This nozzle turns compressed air into the jet that drives a three-stage ejector. Take the inlet face of the first stage as zero, with the air flowing toward plus.

- **Downstream:** the stage has a 17.2 mm pilot bore 3 mm deep, M17 x 1 thread to 10 mm, then a 16 mm bore. Its 7 mm mouth begins at 21 mm and leads to a 4 mm throat. It draws air in through side ports at 14 mm.
- **Upstream:** a fixed bush from -23.6 to -9.6 mm has a 12 mm sealing bore, opening to 14 mm at the near end.

The assembled ejector slides in through a 20 mm bore with a long gap where it crosses the vacuum chamber, and comes out for cleaning. Supply is 5.5 bar, 7 at most, filtered to 5 microns. One nozzle may use 150 Nl/min at 5.5 bar. We need 1,000 a year.

Flow sets the throat. At 5.5 bar a drilled 1.6 mm hole passes about 136 Nl/min, inside the 150 allowed. After it, a cone bored over 2.5 mm opens to 2.1 mm, so the air can expand before it leaves.

Free-cutting brass C360 drills cleanly at this size. Throat and cone are cut in the same chucking as the spigot, which keeps the jet in line with the stage.

A 17.16 mm spigot centres the joint and M17 x 1 holds it. The nose reaches 21 mm into the stage, to the start of its mouth. It tapers from 8 to 3.5 mm to leave room for air from the side ports.

The inlet end is an 11.85 mm stub with a groove for an O-ring of 2 mm cord, squeezed to 1.65 mm in the bush. A lead cone guides it in, and a 30 degree ramp up to 19.5 mm lifts the cartridge into the bore beyond the gap.

The feed bore steps from 5 to 3 mm, so the small drill only has a short way to go.

CAD program (FreeCAD, mm):

```python
"""Drive nozzle. The air runs along +Z from the inlet end at z = 0; the first stage's inlet face, the brief's zero, is at z = 21."""

import math
import FreeCAD as App
import Part
from FreeCAD import Vector

THREAD_D = 17
DRILL_POINT = 118
GROOVE_W = 2.7
GROOVE_LESS = 3.3
LAND_LESS = 0.15
RING_LEAD = 20
BUSH_BORE = 12
DRIVE_RING_AT, STUB_L, STUB_LEAD, RAMP = 5.5, 12, 3, 30  # from the drive nozzle's tip
CARTRIDGE_D, EDGE = 19.5, 0.3
PILOT_D = 17.2
PILOT_PLAY = 0.04
SPIGOT_L, JOINT_L, RELIEF_W, RELIEF_LESS = 2.5, 8.5, 1.5, 1.4
FEED_D, FEED_L, NECK_L = 5, 26, 35
LENGTH, MOUTH, THROAT, OUTLET, FLARE, NOSE, ROOT, TIP = 21, 3, 1.6, 2.1, 2.5, 21, 8, 3.5


def point(d, angle=DRILL_POINT):
    """Height of the cone that a drill leaves."""
    return d / 2 / math.tan(math.radians(angle / 2))


def slope(length, degrees):
    return length * math.tan(math.radians(degrees))


def groove_outline(seat, z):
    """A land in a seat of that diameter, with its O-ring groove centred on z."""
    land, floor = seat - LAND_LESS, seat - GROOVE_LESS
    return [(land, z - GROOVE_W / 2), (floor, z - GROOVE_W / 2), (floor, z + GROOVE_W / 2), (land, z + GROOVE_W / 2)]


def stub_outline():
    """The cartridge's tip, from its lead cone past its O-ring to the ramp that lifts it into the bore beyond the gap."""
    stub = BUSH_BORE - LAND_LESS
    return [(stub - 2 * slope(STUB_LEAD, RING_LEAD), 0), (stub, STUB_LEAD), *groove_outline(BUSH_BORE, DRIVE_RING_AT), (stub, STUB_L),
            (CARTRIDGE_D, STUB_L + point(CARTRIDGE_D - stub, 2 * RAMP))]


def body_outline():
    """A nozzle's outside from its inlet end to its shoulder."""
    return stub_outline() + [(CARTRIDGE_D, LENGTH - EDGE), (CARTRIDGE_D - 2 * EDGE, LENGTH)]


def thread_outline(d, start, end):
    """A male thread from its relief at start to its bevelled end."""
    root = d - RELIEF_LESS
    return [(root, start), (root, start + RELIEF_W), (d, start + RELIEF_W), (d, end - RELIEF_LESS / 2), (root, end)]


def nose_outline():
    """The spigot that centres the next piece, the thread that holds it, and the nose that reaches into it."""
    spigot, start = PILOT_D - PILOT_PLAY, LENGTH
    joint = [(spigot, start), (spigot, start + SPIGOT_L), *thread_outline(THREAD_D, start + SPIGOT_L, start + JOINT_L)]
    return joint + [(ROOT, start + JOINT_L), (TIP, start + NOSE)]


end = LENGTH + NOSE
inside = [(OUTLET, end), (THROAT, end - FLARE), (THROAT, NECK_L + point(MOUTH - THROAT)),
          (MOUTH, NECK_L), (MOUTH, FEED_L + point(FEED_D - MOUTH)), (FEED_D, FEED_L), (FEED_D, 0)]
points = [Vector(d / 2, 0, z) for d, z in body_outline() + nose_outline() + inside]
profile = Part.Face(Part.makePolygon(points + [points[0]]))
nozzle = profile.revolve(Vector(0, 0, 0), Vector(0, 0, 1), 360)

result = nozzle
Part.show(result)
```
